A scrap grapple hangs from its crane on one level pin, about which it swings.
- The pin passes through two cast ears bored 35 mm. Their outer seats are 136 mm apart and the gap between them is about 83 mm.
- Between the ears it runs in a hardened sleeve, bore 35 mm and 78 mm long, centred in the gap and fixed in the crane's link.
- Outside one ear a flat ledge lies 20.5 mm below the pin's axis and stands out almost 7 mm from the seat.
- The hanging load is 30 kN; allow 60 kN for jerks.
- The pin must neither turn in the ears nor draw them together.
- The sleeve has no grease way, so grease must reach it from the outer end of the pin.
- Outdoors, in dirt; 50 a year.

With 60 kN spread over the sleeve, each ear takes 30 kN at about 35 mm from the centre of its half of the load. That bends a 34.9 mm shank by about 250 MPa, so I choose 42CrMo4, turned, then hardened and ground where it runs.

The head is 54 mm across, with a flat 20 mm from the axis. It lies on the ledge with 0.5 mm of play and stops the pin turning. At the far end an M30×2 thread starts behind a shoulder 136.5 mm from the head. The nut seats on this shoulder, 0.5 mm off the ear, and so can't squeeze the ears.

A nipple thread M8×1 in the head leads to a 7 mm bore and a 4 mm cross hole, 44 mm from the seat and thus under the sleeve. The cross hole leaves level, parallel to the flat, away from the loaded side and from the highest bending stress.

The model, in build123d:

```python
"""Hanger pin, drawn upright: z runs from the seat of its head toward the nut, and x, where the flat lies, points down once it is fitted."""

import math
from build123d import *

RUN_PLAY = 0.1  # off a pin that turns in a bush
EDGE_BREAK = 0.4
NIPPLE_THREAD = (8, 1)
NUT_STAND = 0.5  # the nut seats on the shoulder of the pin, this far off the ear, and so can't draw the ears together
PIN_D = 35
BUSH_HOLE = 4
CENTRE_HOLE = 8  # in the threaded end
HANGER_GREASE_AT = 44  # the cross hole that feeds the sleeve, from the head of the hanger pin
PAD_FACE = 68
HANGER_HEAD, HANGER_FLAT, HANGER_THREAD = (54, 9), 20, (30, 2, 40.5)
LOW = (Align.CENTER, Align.CENTER, Align.MIN)
UP = (0, 0, 1)


def polar(r, angle, centre=(0, 0)):
    return (centre[0] + r * math.cos(math.radians(angle)), centre[1] + r * math.sin(math.radians(angle)))


def turned(outline, bore=None, mode=Mode.ADD):
    """Revolves an outline of (diameter, z) about z, solid or with a bore that runs the same way."""
    inside = bore or [(0, outline[0][1]), (0, outline[-1][1])]
    with BuildSketch(Plane.XZ) as half:
        Polygon(*[(d / 2, z) for d, z in outline + inside[::-1]], align=None)
    revolve(half.sketch, Axis.Z, mode=mode)


def groove(d, z0, z1, outside=None):
    """A groove in a bore, or in a shaft of the diameter outside."""
    turned([(outside + 1 if outside else d, z) for z in (z0, z1)], outside and [(d, z0), (d, z1)], Mode.SUBTRACT)


def drilled(d, depth, at, along, pointed=False, point=118):
    with Locations(Plane(at, z_dir=along)):
        Cylinder(d / 2, depth, align=LOW, mode=Mode.SUBTRACT)
        if pointed:
            with Locations((0, 0, depth)):
                Cone(d / 2, 0, d / 2 / math.tan(math.radians(point / 2)), align=LOW, mode=Mode.SUBTRACT)


def radial(r, angle, z):
    """The place and the direction of a hole that runs toward the z axis."""
    return (*polar(r, angle), z), (*polar(-1, angle), 0)


def centre_hole(z):
    with Locations((0, 0, z)):
        Cone(0, CENTRE_HOLE / 2, CENTRE_HOLE / 2, align=(Align.CENTER, Align.CENTER, Align.MAX), mode=Mode.SUBTRACT)


def pin_head(d, h):
    return [(d - 3, -h), (d, 1.5 - h), (d, 0)]


def threaded_pin(d, head, grip, thread):
    """A headed pin with a shoulder for its nut, and a relief behind the thread."""
    major, pitch, length = thread
    shank, root, seat = d - RUN_PLAY, major - 1.5 * pitch, grip + NUT_STAND
    outline = [(shank, 0), (shank, seat - EDGE_BREAK), (shank - 2 * EDGE_BREAK, seat), (major, seat), (major, seat + length - pitch * 0.75), (root, seat + length)]
    return pin_head(*head) + outline, (root, seat, seat + 2 * pitch)


HANGER_PIN_OUTLINE, HANGER_PIN_RELIEF = threaded_pin(PIN_D, HANGER_HEAD, 2 * PAD_FACE, HANGER_THREAD)


def locked_pin(outline, relief, flat):
    """The flat on its head keeps it from turning."""
    with BuildPart() as pin:
        turned(outline)
        groove(*relief, outside=outline[-2][0])
        centre_hole(outline[-1][1])
        with Locations((flat, 0, 0)):
            Box(outline[1][0], outline[1][0], 1 - outline[0][1], align=(Align.MIN, Align.CENTER, Align.MAX), mode=Mode.SUBTRACT)
    return pin.part


head = (0, 0, -HANGER_HEAD[1])
with BuildPart() as pin:
    add(locked_pin(HANGER_PIN_OUTLINE, HANGER_PIN_RELIEF, HANGER_FLAT))
    drilled(NIPPLE_THREAD[0], NIPPLE_THREAD[0], head, UP)
    drilled(NIPPLE_THREAD[0] - NIPPLE_THREAD[1], HANGER_HEAD[1] + HANGER_GREASE_AT + BUSH_HOLE / 2, head, UP, pointed=True)
    drilled(BUSH_HOLE, PIN_D / 2, *radial(PIN_D / 2, 90, HANGER_GREASE_AT))

result = pin.part
```
